A small teaching robot needs a deck for its electronics and all-round sensors. Datum: deck underside, centre; front is −y. 100 a year.
- Posts below: M5 at (±80, ±116). Posts above: M5 at (±97.5, ±150). One upper post may bring down 60 N.
- Control board on eight M3 spacers: corners and side middles of 190 x 140 mm, centred at (0, 30).
- Computer, M2.5 spacers: x −44 and 14, y −124.5 and −75.5.
- Speaker at (0, −158): 37 mm opening, M3 on a 33 mm square.
- Lead bushings, 25 mm: (±77, −68), (±45, 122). Six 4.8 mm lead clips.
- The shell is 300 x 420 mm with 52 mm corners cut at 45°. Each of its eight faces needs an ultrasonic module 20 mm up, on M2 points at (20.5, 8.2) and (−20.5, −8.2) from its centre, seen from outside. Mounting planes: 17.6 mm behind main faces, 20.8 mm behind corners. The module's plug points up.
- Cover magnets, M3, 20 mm up: ±86 on sides, ±46 on ends.

Everything here hangs on hole positions, so one laser-cut sheet should hold them all. I use 2 mm aluminium 5052-H32 and fold eight flaps up from the deck's edge, with a 2 mm inside radius. The sensors then need no brackets and stay put when the shell comes off.

The upper posts stand 38 mm from the lower ones, so the deck bends between them. With 60 N on one post and a strip 60 mm wide: 60 x 38 / (60 x 2² / 6) = 57 MPa, well within this alloy.

The flaps reach 35 mm above the underside. Each has a notch 16 mm wide, down to 4 mm below the sensor's centre, for the module's plug. Side and end flaps are widened to take the magnets' standoffs as well. Board, sensor and magnet holes are sized for pressed-in standoffs, because 2 mm sheet is too thin for a good thread.

The model, in CadQuery:

```python
"""Middle chassis. Its underside is z = 0."""

import math
import cadquery as cq

SIDES = (-1, 1)
TAN_MITRE = math.tan(math.radians(22.5))
CLEAR = {2: 2.2, 2.5: 2.7, 3: 3.4, 4: 4.5, 5: 5.5, 8: 9}  # clearance holes by thread
CLINCH = {3: (4.2, 6.3, 1.5), 4: (5.4, 7.9, 2)}  # self-clinching nuts: shank, body, height
STANDOFF_HOLE = {2: 4.2, 2.5: 4.2, 3: 4.2, 4: 7.1}  # self-clinching standoffs
WIDTH, LENGTH, CORNER = 300, 420, 52
SIDE_HALF = LENGTH / 2 - CORNER
END_HALF = WIDTH / 2 - CORNER
COVER_SCREW = (97.5, 150)
DECK_T = DECK_R = 2
DECK_Z, DECK_INSET, FLAP_Z = 152, 27, 187
FLAP_INSET, CORNER_FLAP_INSET = 17.6, 20.8  # the end fairings slide on aslant to the corner cans, which stay 1.7 behind the skin, more than the bends scatter
SIDE_FLAP, END_FLAP, CORNER_FLAP = 100, 54, 27  # half widths
FLAP_NOTCH = (8, 4)  # for a module's plug: half width, depth under the cans' centres
COLUMN_TAP = 5
LOWER_COLUMN = (80, 116)
SIDE_MAGNET = 86
END_MAGNET = 46
DECK_BUSHINGS = ((-77, -68), (77, -68), (-45, 122), (45, 122))
BUSHING = 25
CLIP_HOLE = 4.8
DECK_CLIPS = {  # x, y, and the heading of the lead; the side fairings' slack hangs from theirs in the rear bay, where nothing turns
    "front": (100, -112, 90), "left": (100, 134, 180), "rear": (70, 152, 180), "right": (-100, 134, 0), "line": (-36, -85, 180), "ranger": (30, -128, 45)}
SONAR_Z = 172
SONAR_SCREW = (20.5, 8.2)
BOARD = (200, 150)
BOARD_Y = 30
BOARD_EDGE = 5
COMPUTER = (85, 56)
COMPUTER_AT = (-5, -100)
COMPUTER_HOLES = (58, 49)
SPEAKER_AT, SPEAKER_CUT, SPEAKER_BOLTS = (0, -158), 37, 33


def mirrored(x, y):
    return [(i * x, j * y) for j in SIDES for i in SIDES]


def octagon(inset):
    x, y, cut = WIDTH / 2 - inset, LENGTH / 2 - inset, CORNER - inset * (1 - TAN_MITRE)
    return [(x, y - cut), (x - cut, y), (cut - x, y), (-x, y - cut), (-x, cut - y), (cut - x, -y), (x - cut, -y), (x, cut - y)]


FACES = {name: cq.Location((x, y, 0), (0, 0, 1), 45 * k) for k, (name, x, y) in enumerate((
    ("front", 0, -LENGTH / 2), ("front left", END_HALF + CORNER / 2, -SIDE_HALF - CORNER / 2),
    ("left", WIDTH / 2, 0), ("rear left", END_HALF + CORNER / 2, SIDE_HALF + CORNER / 2),
    ("rear", 0, LENGTH / 2), ("rear right", -END_HALF - CORNER / 2, SIDE_HALF + CORNER / 2),
    ("right", -WIDTH / 2, 0), ("front right", -END_HALF - CORNER / 2, -SIDE_HALF - CORNER / 2)))}
FAIRINGS = ("front", "left", "rear", "right")
CORNERS = [name for name in FACES if name not in FAIRINGS]
FLAPS = {name: (CORNER_FLAP_INSET, CORNER_FLAP, ()) if name in CORNERS else (FLAP_INSET, SIDE_FLAP, (-SIDE_MAGNET, SIDE_MAGNET)) if name in ("left", "right")
         else (FLAP_INSET, END_FLAP, (-END_MAGNET, END_MAGNET)) for name in FACES}  # inset, half width, magnets
BOARD_SCREWS = [(i * (BOARD[0] / 2 - BOARD_EDGE), j * (BOARD[1] / 2 - BOARD_EDGE)) for i in (-1, 0, 1) for j in (-1, 0, 1) if i or j]
COMPUTER_SCREWS = [(x + (COMPUTER_HOLES[0] - COMPUTER[0]) / 2 + 3.5, y) for x, y in mirrored(COMPUTER_HOLES[0] / 2, COMPUTER_HOLES[1] / 2)]
SONAR_SCREWS = [(side * SONAR_SCREW[0], side * SONAR_SCREW[1]) for side in SIDES]


def bent_neck(inset, half, t, r):
    """The neck of a flap and its bend, up to where the flat wall begins."""
    back, k = r + t, math.sqrt(0.5)
    y = inset + back
    return (
        cq.Workplane("YZ")
        .moveTo(DECK_INSET + 5, 0)
        .lineTo(y, 0)
        .threePointArc((y - back * k, back - back * k), (inset, back))
        .lineTo(inset + t, back)
        .threePointArc((y - r * k, back - r * k), (y, t))
        .lineTo(DECK_INSET + 5, t)
        .close()
        .extrude(half, both=True)
    )


t, r = DECK_T, DECK_R
back, height, sonar = r + t, FLAP_Z - DECK_Z, SONAR_Z - DECK_Z

deck = (
    cq.Workplane("XY")
    .polyline(octagon(DECK_INSET)).close()
    .pushPoints(mirrored(*LOWER_COLUMN) + mirrored(*COVER_SCREW))
    .circle(CLEAR[COLUMN_TAP] / 2)
    .pushPoints([(x, BOARD_Y + y) for x, y in BOARD_SCREWS] + [(COMPUTER_AT[0] + x, COMPUTER_AT[1] + y) for x, y in COMPUTER_SCREWS])
    .circle(STANDOFF_HOLE[3] / 2)
    .pushPoints(DECK_BUSHINGS)
    .circle(BUSHING / 2)
    .pushPoints([clip[:2] for clip in DECK_CLIPS.values()])
    .circle(CLIP_HOLE / 2)
    .pushPoints([SPEAKER_AT])
    .circle(SPEAKER_CUT / 2)
    .pushPoints([(SPEAKER_AT[0] + x, SPEAKER_AT[1] + y) for x, y in mirrored(SPEAKER_BOLTS / 2, SPEAKER_BOLTS / 2)])
    .circle(CLINCH[3][0] / 2)
    .extrude(t)
)

for name, (inset, half, magnets) in FLAPS.items():
    edge = [(half, back), (half, height - 2), (half - 2, height), (FLAP_NOTCH[0], height), (FLAP_NOTCH[0], sonar - FLAP_NOTCH[1])]
    wall = (
        cq.Workplane("XZ", origin=(0, inset, 0))
        .polyline(edge + [(-x, y) for x, y in edge[::-1]]).close()
        .pushPoints([(x, sonar + y) for x, y in SONAR_SCREWS])
        .circle(STANDOFF_HOLE[2] / 2)
    )
    if magnets:
        wall = wall.pushPoints([(x, sonar) for x in magnets]).circle(STANDOFF_HOLE[3] / 2)
    flap = bent_neck(inset, half, t, r).union(wall.extrude(-t))
    deck = deck.union(cq.Workplane(obj=flap.val().moved(FACES[name])))

result = deck
```
